Between the two side plates of a tracked robot's hull runs a water pipe. We need one member that braces the sides apart at mid-length and steadies the pipe.

- The sides are 8 mm steel, with 444 mm between their inner faces.
- The pipe is 70 mm in outside diameter and runs lengthwise, midway between the sides. Its centre is the datum for heights.
- The pipe is lowered in from above after the hull is welded, and must lift out again.
- Cables run lengthwise beside the pipe, just above its centre height.
- Side load: half the robot's weight, 3.2 kN, pressing one side plate inwards.
- Pipe and water together weigh about 6 kg.
- One per robot, 60 robots a year.

The load is compression between two plates, so an upright web welded to both does the job. It is laser-cut from 8 mm S235, 444 mm long and 100 mm high.

Its top edge lies 10 mm below the pipe's centre, which leaves the cables' way open. A scoop of 35.2 mm radius cradles the pipe with 0.2 mm of play. It is open upwards, so the pipe drops in and lifts out.

Under the scoop 74.8 mm of web remains. There 3.2 kN gives 3,200 / (74.8 × 8) = 5.3 MPa of direct stress. The load line is 12.6 mm off that section's middle, which adds about as much again in bending.

The part in CadQuery (millimetres):

```python
"""Cross member. Heights are from the ground here: the pipe's centre is at z = 490."""

import cadquery as cq

HULL_HALF = 230
SIDE_T = 8
INNER_HALF = HULL_HALF - SIDE_T
CROSS_X = -15
PIPE_Z = 490
PIPE_D = 70


def make_cross_member():
    plate = (
        cq.Workplane("YZ", origin=(CROSS_X, 0, PIPE_Z - 10))
        .rect(2 * INNER_HALF, 100)
        .extrude(SIDE_T)
        .translate((0, 0, -50))
    )
    pipe = (
        cq.Workplane("YZ", origin=(CROSS_X, 0, PIPE_Z))
        .circle(PIPE_D / 2 + 0.2)
        .extrude(SIDE_T)
    )
    return plate.cut(pipe)


result = make_cross_member()
```
